A shaker's platform circles on three cranks and pulls its frame round with it. A weight on the front crankshaft has to supply most of the opposing pull.
- Pull: 231 N at 1,800 rpm, pointing away from the crank pin. The works has no balancing machine, so the weight must be right as made.
- Seat: a 20 mm rim on the shaft. Above it stands a 16 mm collar, 8.5 mm long, with a flat 7.3 mm from the axis on the crank pin's side.
- Above: the crank pin's bearing begins 9.5 mm over the seat.
- Below: fixed bearing housings end 1 mm under the seat.
- Beside: two shafts 81.5 mm away carry weights that sweep a radius of 25 mm at the same height.
- It must neither turn nor climb on the shaft in 5,000 hours.
- 1,500 a year at low cost.

Pull comes from mass far out on one side, and anything on the other side subtracts from it. The weight is therefore a half disc, with only a 12.5 mm radius hub reaching past the shaft.

The neighbours leave a radius of 81.5 − 25 = 56.5 mm and a height of 9.5 mm. I use 54 and 8 mm, which keeps 2.5 mm at the side and 1.5 mm above. In steel the half disc gives 7.85 × 10⁻⁶ × 8 × ⅔ × 54³ = 6.6 kg mm, or 234 N at 188.5 rad/s; the hub takes off about 3 N. Aluminium of the same size would give some 80 N. Tungsten would be smaller but too dear.

Outline and thickness set the balance, so the weight is laser-cut from plate: 0.1 mm on the radius changes the pull by only 1.3 N. Thickness matters more: rolled plate can be 0.3 mm off, which changes the pull by 9 N. Each plate is therefore measured first and the radius cut to suit: 0.7 mm larger if the plate is 0.3 mm thin, which still leaves 1.8 mm at the side, and 0.7 mm smaller if it is 0.3 mm thick. The hole is cut with a matching flat, so the weight fits one way round and cannot turn. An M4 set screw through the hub presses on that flat and stops it climbing. Zinc plating protects the steel.

The model, in build123d:

```python
"""Counterweight."""

from build123d import *

COLLAR_D = 16
FLAT = 7.3
WEIGHT_T = 8
WEIGHT_R = 54
WEIGHT_HUB = 12.5
UP = (Align.CENTER, Align.CENTER, Align.MIN)


def keyed_outline(radius, hub, side, shaft, flat):
    """A half disc on one side of a hub whose hole has the shaft's flat."""
    with BuildSketch() as hole:
        Circle(shaft / 2 + 0.1)
        split(bisect_by=Plane.XZ.offset(-flat - 0.1))
    with BuildSketch() as outline:
        Circle(radius)
        split(bisect_by=Plane.XZ, keep=Keep.TOP if side < 0 else Keep.BOTTOM)
        Circle(hub)
        fillet(outline.vertices().filter_by_position(Axis.Y, -0.1, 0.1), 2)
        add(hole.sketch, mode=Mode.SUBTRACT)
    return outline.face()


def upper_outline(radius):
    return keyed_outline(radius, WEIGHT_HUB, -1, COLLAR_D, FLAT)


radius = WEIGHT_R

outline = upper_outline(radius)
with BuildPart() as weight:
    extrude(outline, WEIGHT_T, dir=(0, 0, 1))
    with Locations((0, 0, WEIGHT_T / 2)):
        Cylinder(2, WEIGHT_HUB, rotation=(-90, 0, 0), align=UP, mode=Mode.SUBTRACT)

result = weight.part
```
